A small junction box hangs on the side of a printer's moving carriage, open at the top. It needs a lid against dust and ink mist. Take x from the carriage plate's face (negative is away from it), y from the lift rail's middle, z from the depth rail.

The box's rim is at z −123. Its outer wall is at x −152, its end walls at y −20 and 98, and the carriage plate closes the fourth side at x 0. The rim has M3 threads at x −142, y −6 and 84.

The print head slides over the box and always covers its inner part, out to x −97, and a lamp under the head passes at z −118, between x −93 and −17. An ink rack hangs over the box from z −36 upward, between x −141 and −104, and reaches as far as y 30. So the lid can't be lifted straight off; it has to come out sideways, by hand. The carriage reverses hard at every stroke. 200 a year.

There are only 5 mm between rim and lamp, so this is a flat plate with no folded edge: 1.5 mm 5052-H32, laser cut and powder coated. It leaves 3.5 mm under the lamp.

It lies on the rim and matches the end walls, 118 mm apart. At the carriage plate it stops 0.5 mm short, so a coated edge still goes in. On the outer side it overhangs the wall by 2 mm; that lip is what the fingers pull.

The two M3 screws sit at the outer edge, outside the lamp's path, where both heads have room. The one at y 84 is open to a screwdriver. At y −6 the ink rack's side stands only 1 mm from the screw's axis, 85 mm above the lid, so that one takes a short hex key. The inner end just rests on the rim. Corners have a 2 mm radius for the hands.

The part in CadQuery (millimetres):

```python
"""Junction lid. It lies on the box's rim, and is drawn out sideways by its lip."""

import cadquery as cq

BOTH = (-1, 1)
CLEAR = {3: 3.4, 4: 4.5, 5: 5.5, 6: 6.6, 8: 9}
CAR_Y = (-65, 98)
BOX_T = 1.5
BOX_X = -152
BOX_Y = (-20, CAR_Y[1])
BOX_Z = (-193, -123)
LID_SCREWS, LID_LIP = [(BOX_X + 10, y - s * 14) for s, y in zip(BOTH, BOX_Y)], 2

left, right = BOX_X - LID_LIP, -0.5

result = (
    cq.Workplane("XY", origin=((left + right) / 2, sum(BOX_Y) / 2, BOX_Z[1]))
    .rect(right - left, BOX_Y[1] - BOX_Y[0])
    .extrude(BOX_T)
    .edges("|Z")
    .fillet(2)
    .faces(">Z")
    .workplane(origin=(0, 0, 0))
    .pushPoints(LID_SCREWS)
    .hole(CLEAR[3])
)
```
